Needed: the channel that guides 24 patch cords of 5 to 6 mm along a rack panel, 20,000 a year. Depths count forward from the panel's face, heights from the centre line.

1. Cords enter sideways from above and below by hand, at most 25 mm apart, and stay in with the cover off. Free section with the cover on: 1,700 mm² or more. Load: 30 N.
2. Steel panel behind: 4 mm rivets at 0 and ±199 mm on the centre line, set from the front under 12 mm washers. Temperature swing: 30 K.
3. Snap-on cover, 432 mm long and 40 mm high: inner face at depth 58.5, lips back to 52. Barbs inside the lips crest at height 15.7; their 55° holding flanks pass height 17.3 at depth 56.7. It needs a sprung catch, and may also slide on from an end.
4. Unit height: 44.45 mm.
5. The shop cannot punch profiles.

Cords that pass sideways but stay in call for sprung fingers, and so does the cover's catch. Rigid PVC gives both. The U is extruded with 2 mm walls and a 3 mm base, sawn to 432 mm and routed, since punching is ruled out.

Each wall has 21 slots at 20.2 mm pitch, 7 mm wide, with a 3 mm throat that holds a 5 mm cord and still passes a small cutter. The slots end at depth 10.5, so a strip ties the 22 fingers together.

Near the front the fingers step in by 5 mm to make room for the lips, then turn out as hooks. Unbent, the hooks reach height 18.5. The barbs push them in by 2.8 mm and then hold them about 1 mm inward, which stops rattling. The hooks' corners beside the slots are countersunk to guide a sliding cover; at the duct's end the first fingers are pressed in by hand.

The middle rivet hole is round and locates the duct. The outer two are 7 × 4.2 mm slots, so the PVC can grow lengthwise. The base also has a row of 14 oblong fixing slots.

The part in CadQuery (millimetres):

```python
"""Duct. Origin: middle of the base's back."""

from math import radians, tan
import cadquery as cq

DUCT_L, DUCT_H, DUCT_D = 432, 40, 60
WALL, WALL_R = 2, 1
BASE = 3  # thicker than the walls, which it holds square
NECK_AT, NECK_DROP, NECK_ANGLE = 49, 5, 40  # the fingers slope inward to their hooks
HOOK_T, HOOK_LEAN, HOOK_R = 1.2, 0.7, 0.5  # at the tip; the hook's front leans back
SLOTS, SLOT_PITCH, SLOT_W, SLOT_ROOT = 21, 20.2, 7, 10.5
SLOT_ROOT_R = 1.3  # left by the router's cutter
THROAT_W, THROAT_AT, THROAT_L, THROAT_RAMP, THROAT_R = 3, 50, 2.5, 2, 2.5
MOUTH_W = 6
LEAD_IN = 1.8  # the hooks' corners are countersunk, so that a sliding cover picks each finger up
FIX_PITCH = 50  # fixing slots in the base, large and small in turn
LARGE_FIXES, LARGE_FIX_L, LARGE_FIX_W = 3, 14, 6.5  # so many on each side of the middle
SMALL_FIXES, SMALL_FIX_L, SMALL_FIX_W = 4, 9, 4.5
RIVET_SLOT_L, RIVET_SLOT_W = 7, 4.2  # under the outer washers: the PVC can grow lengthwise only
COVER_WALL = 1.5
RIVET_PITCH = 199
LIP_Z = DUCT_H / 2 - COVER_WALL  # inside of the cover's lips, and top of the unbent hooks
HEEL_AT = DUCT_D - COVER_WALL  # the cover's face lands on the hooks' heels
HOOK_AT = HEEL_AT - HOOK_LEAN - HOOK_T  # the back of the hooks
SINK_R = MOUTH_W / 2 + LEAD_IN


def half_duct():
    """The upper half of the extruded U, drawn as (y, z)."""
    top, groove = DUCT_H / 2, DUCT_H / 2 - NECK_DROP
    neck_end = NECK_AT + NECK_DROP / tan(radians(NECK_ANGLE))
    mitre = WALL * tan(radians(NECK_ANGLE / 2))
    corners = {(0, top): WALL_R, (-NECK_AT, top): WALL_R + WALL, (-neck_end, groove): WALL_R, (-HOOK_AT, groove): HOOK_R,
               (-HOOK_AT, LIP_Z): HOOK_R, (-HOOK_AT - HOOK_T, LIP_Z): HOOK_R, (-HEEL_AT, groove): WALL,
               (-HEEL_AT, groove - WALL): WALL_R, (mitre - neck_end, groove - WALL): WALL_R + WALL,
               (mitre - NECK_AT, top - WALL): WALL_R, (-BASE, top - WALL): WALL}  # with their radii
    half = (
        cq.Workplane("YZ", origin=(-DUCT_L / 2, 0, 0))
        .polyline([(0, 0), *corners, (-BASE, 0)]).close()
        .extrude(DUCT_L)
    )
    for (y, z), radius in corners.items():
        half = half.edges(cq.selectors.NearestToPointSelector((0, y, z))).fillet(radius)
    return half


def finger_slot():
    """One cable slot, drawn as (x, y): wide part, throat, and a mouth that runs out past the hooks."""
    throat_end = THROAT_AT + THROAT_L
    side = [
        (SLOT_W / 2, -SLOT_ROOT), (SLOT_W / 2, -THROAT_AT + THROAT_RAMP),
        (THROAT_W / 2, -THROAT_AT), (THROAT_W / 2, -throat_end),
        (MOUTH_W / 2, -throat_end - THROAT_RAMP), (MOUTH_W / 2, -DUCT_D - MOUTH_W / 2)]
    return (
        cq.Workplane("XY")
        .polyline(side + [(-x, y) for x, y in reversed(side)]).close()
        .extrude(DUCT_H / 2)
        .edges("|Z and (not <Y) and (not >Y)").fillet(THROAT_R)
        .edges("|Z and >Y").fillet(SLOT_ROOT_R)
    )


slot = finger_slot().val()
sink = cq.Solid.makeCone(0, SINK_R, SINK_R, cq.Vector(0, -HOOK_AT, LIP_Z - SINK_R))
slot_places = cq.Workplane("XY").rarray(SLOT_PITCH, 1, SLOTS, 1)

fixes = (
    cq.Workplane("XZ")
    .pushPoints([(side * (i + 1) * FIX_PITCH, 0) for side in (-1, 1) for i in range(LARGE_FIXES)])
    .slot2D(LARGE_FIX_L, LARGE_FIX_W)
    .rarray(FIX_PITCH, 1, 2 * SMALL_FIXES, 1)
    .slot2D(SMALL_FIX_L, SMALL_FIX_W)
    .rarray(2 * RIVET_PITCH, 1, 2, 1)
    .slot2D(RIVET_SLOT_L, RIVET_SLOT_W)
    .pushPoints([(0, 0)])
    .circle(RIVET_SLOT_W / 2)  # the middle rivet locates the duct
    .extrude(BASE)
)

result = (
    half_duct()
    .cut(slot_places.eachpoint(lambda loc: slot.moved(loc)))
    .cut(slot_places.eachpoint(lambda loc: sink.moved(loc)))
    .mirror("XY", union=True)
    .cut(fixes)
)
```
